We need the cross member that closes the front and rear of a mould carrier's base, at the bottom and at the top. The base is a rectangle 600 mm long and 550 mm wide over its outer faces. The side members are 60 mm square tube, wall 4, corner radius 6, and meet this part at the four corners. Corner uprights, also 60 mm square, stand 245 mm either side of the middle.

The worst place is the top rear. Two hinge posts, 147 mm either side of the middle, each pull up with 5.9 kN, 68 mm outside the member's centre line. The load comes on at every clamping, 40,000 times a year. All joints are closed all round. Indoor use, with foam spills. One design should serve all four places: 480 a year.

Both ends must meet 60 mm square tube at a corner, so I use the same section, 60 x 60 x 4 in S235, sawn at 45 degrees. The piece is 550 mm long outside and 430 inside. The mitres leave no open tube ends and need no caps.

The post stands 98 mm from the corner upright: 5,900 x 98 = 578 N m. With a section modulus of 14,900 mm³ that is 39 MPa. The 68 mm offset twists the tube with 401 N m, or 16 MPa of shear, which a closed section takes well and an open channel would not.

Welding seals the tube, so a 4 mm hole in the middle of the underside lets the hot air out. The piece is symmetrical about its middle and fits all four places.

CAD program (CadQuery, mm):

```python
"""Base end rail."""

import cadquery as cq

BASE_W = 550
TUBE, TUBE_WALL, TUBE_R = 60, 4, 6
VENT_D = 4  # lets the air out of a tube that is welded shut


def mitred_rail(w, h, length):
    """One side of a mitred frame; its outer face is -y."""
    half = (length - w) / 2
    stock = length + w
    bore = (
        cq.Workplane("XY")
        .box(stock, w - 2 * TUBE_WALL, h - 2 * TUBE_WALL)
        .edges("|X")
        .fillet(TUBE_R - TUBE_WALL)
    )
    plan = (
        cq.Workplane("XY")
        .polyline([(-half - w, -w), (half + w, -w), (half - w, w), (-half + w, w)])
        .close()
        .extrude(h, both=True)
    )
    return (
        cq.Workplane("XY")
        .box(stock, w, h)
        .edges("|X")
        .fillet(TUBE_R)
        .cut(bore)
        .intersect(plan)
    )


tube = mitred_rail(TUBE, TUBE, BASE_W)
vent = (
    cq.Workplane("XY", origin=(0, 0, -TUBE / 2))
    .circle(VENT_D / 2)
    .extrude(TUBE / 2)
)

result = tube.cut(vent)
```
